This closes the lower end of a drone's battery pack and carries the cells. There are two packs per aircraft, so 2,000 a year.

The datum is the centre of the case's lower end, x along its long side. The case is an aluminium tube, 222 x 122 mm outside with 2.8 mm walls. It has a port for a 4.2 mm tapping screw at each (±105, ±55), and the joint is bedded in sealant. The cells weigh 8.65 kg and cover 196 x 105 mm, with their middle at y = 4.5, on a 2 mm rubber mat level with the case's end. Allow 2.5 g in flight.

Two bought pressure vents go in from below at x ±36. Each needs a 12 mm hole, and has a flange 18 mm across and 3 mm thick that must not touch the ground.

The user lowers the pack blind into a bay 223.6 mm wide, often in rain, and puts it down on gravel.

A tray with ribs, wells and a lead-in all round is a natural die-casting: A380, painted, with a 2.5 mm floor.

The bay leaves only 0.8 mm a side. So below a flat flange the tray narrows by 4 mm on every side over its last 7.5 mm, and finds the bay by itself.

Four ribs run the long way and rise to the case's end, where the mat lies on them. At 2.5 g the cells press with 212 N, or 53 N a rib on average. As they lie 4.5 mm off the middle, an outer rib takes 63 N. Over 210 mm that is 1.7 N m, and with the floor's help about 30 MPa.

The vents sit in wells 26 mm wide and 4 mm deep, with their 3 mm flanges 1 mm inside the rim. Wells alone aren't enough: any round stone under 170 mm across dips more than 1 mm into one that wide, and on flat ground the rim would shut the vent in, so that gas from a failing cell had no free way out. So six cast bosses, 4 mm high with blind holes, hold a guard plate under the base. The plate is a piece of its own, asked of the pack's designer: 2 mm aluminium 5052-H32, 190 x 90 mm and 92 g, held by M3 x 6 countersunk thread-forming screws at x = 0 and ±80, y = ±38, with their heads flush. Stones meet the plate, and the flanges stay 7 mm above flat ground. A stone under a vent that bears the whole pack, some 12 kg, bends the plate by about 0.5 mm, and the flange is 5 mm away. The vents blow out over the plate's edges: round its mouth each has 188 mm² for the gas, against 113 mm² in its hole. The plate ends 12 mm inside the tray's foot, clear of the lead-in and the corner screws. The tray steps round each corner screw, which keeps the heads above the bottom too. The tray is 10 mm deep, the base 14 mm with its bosses, and the plate's underside lies at 16 mm.

The part in FreeCAD (millimetres):

```python
"""Pack base. z = 0 is the face that meets the case."""

import math

import FreeCAD as App
import Part
from FreeCAD import Vector

PACK_W = 222
PACK_L = 122
PACK_WALL = 2.8
PACK_BASE_H = 10
PACK_PORT_X, PACK_PORT_Y = 105, 55
PACK_LEAD_IN, VENT_X, VENT_D, VENT_WELL_D, VENT_WELL_H = 4, 36, 12, 26, 4
SHELL_WALL = 2.5
GUARD_GAP, GUARD_BOSS_D, GUARD_HOLE_D, GUARD_HOLE_L = 4, 8, 2.8, 5  # a guard plate under the vents, on M3 thread-forming screws


def tand(a):
    return math.tan(math.radians(a))


def both_sides(points):
    return [(s * x, y) for x, y in points for s in (1, -1)]


def four(x, y):
    return [(x, y), (-x, y), (-x, -y), (x, -y)]


def pad(w, h, r, z=0, at=(0, 0)):
    """The outline of a rectangle with rounded corners, centred on at."""
    x0, x1 = at[0] - w / 2, at[0] + w / 2
    y0, y1 = at[1] - h / 2, at[1] + h / 2
    axis = Vector(0, 0, 1)
    return Part.Wire([
        Part.makeLine(Vector(x0 + r, y0, z), Vector(x1 - r, y0, z)),
        Part.makeCircle(r, Vector(x1 - r, y0 + r, z), axis, 270, 360),
        Part.makeLine(Vector(x1, y0 + r, z), Vector(x1, y1 - r, z)),
        Part.makeCircle(r, Vector(x1 - r, y1 - r, z), axis, 0, 90),
        Part.makeLine(Vector(x1 - r, y1, z), Vector(x0 + r, y1, z)),
        Part.makeCircle(r, Vector(x0 + r, y1 - r, z), axis, 90, 180),
        Part.makeLine(Vector(x0, y1 - r, z), Vector(x0, y0 + r, z)),
        Part.makeCircle(r, Vector(x0 + r, y0 + r, z), axis, 180, 270),
    ])


def tapered_pad(w, h, r, top, depth, lead, at=(0, 0)):
    """A rounded block that goes down from top and narrows by lead on each side."""
    upper = pad(w, h, r, top, at)
    lower = pad(w - 2 * lead, h - 2 * lead, r - lead, top - depth, at)
    return Part.makeLoft([upper, lower], True, True)


def post(d, at, along, length, draft=0):
    """A round post or core pin that narrows by draft along its length."""
    if draft:
        return Part.makeCone(d / 2, d / 2 - length * tand(draft), length, Vector(*at), along)
    return Part.makeCylinder(d / 2, length, Vector(*at), along)


UP, DOWN = Vector(0, 0, 1), Vector(0, 0, -1)
CLEAR = {2: 2.4, 3: 3.4, 4: 4.5, 5: 5.5, 6: 6.6, 8: 8.4}

PACK_PORTS = four(PACK_PORT_X, PACK_PORT_Y)


def pack_tray(inset):
    """The base below its flange: chamfered all round to lead the pack into its bay, and stepped round the corner screws."""
    wall, x, y = SHELL_WALL, PACK_W / 2 - 11.5 - inset, PACK_L / 2 - 11.5 - inset
    top, depth = 0 if inset else -wall, PACK_BASE_H - wall
    tray = tapered_pad(PACK_W - 2 * inset, PACK_L - 2 * inset, 6, top, depth, PACK_LEAD_IN)
    return tray.cut([tapered_pad(30, 30, 4 + inset, top, depth, -depth * tand(2), (sx * (x + 15), sy * (y + 15))) for sx, sy in four(1, 1)])


VENTS = both_sides([(VENT_X, 0)])
GUARD_SCREWS = [(x, y) for x in (-80, 0, 80) for y in (38, -38)]  # under the outer ribs


def vent_wells(wall=0):
    return [post(VENT_WELL_D + 2 * wall, (*p, -PACK_BASE_H), UP, VENT_WELL_H + wall, 10) for p in VENTS]


def rib(y, floor):
    """A rib 2.6 wide at the floor, with 2 degrees of draft, up to z = 0."""
    low, high = 1.3, 1.3 + floor * tand(2)
    x = -PACK_W / 2
    profile = Part.makePolygon([
        Vector(x, y - low, floor),
        Vector(x, y + low, floor),
        Vector(x, y + high, 0),
        Vector(x, y - high, 0),
        Vector(x, y - low, floor),
    ])
    return Part.Face(profile).extrude(Vector(PACK_W, 0, 0))


wall = SHELL_WALL
floor = wall - PACK_BASE_H
cavity = pack_tray(PACK_WALL)

base = Part.Face(pad(PACK_W, PACK_L, 6)).extrude(Vector(0, 0, -wall))
base = base.fuse(pack_tray(0)).removeSplitter()
base = base.cut(cavity)
ribs = [rib(y, floor).common(cavity) for y in (-38, -19, 19, 38)]  # ribs carry the cells from end to end
base = base.multiFuse(ribs).removeSplitter()
bosses = [post(GUARD_BOSS_D, (*p, 1 - PACK_BASE_H), DOWN, GUARD_GAP + 1, 2) for p in GUARD_SCREWS]  # they hold the guard plate off the vents
base = base.multiFuse(vent_wells(wall) + bosses).removeSplitter()
base = base.cut([post(GUARD_HOLE_D, (*p, -PACK_BASE_H - GUARD_GAP), UP, GUARD_HOLE_L, 0.5) for p in GUARD_SCREWS])  # blind, so that the pack stays sealed
base = base.cut(vent_wells())
base = base.cut([post(VENT_D, (*p, 0), DOWN, PACK_BASE_H) for p in VENTS] + [post(CLEAR[4], (*p, 1), DOWN, 5) for p in PACK_PORTS])

result = base.removeSplitter()
Part.show(result)
```
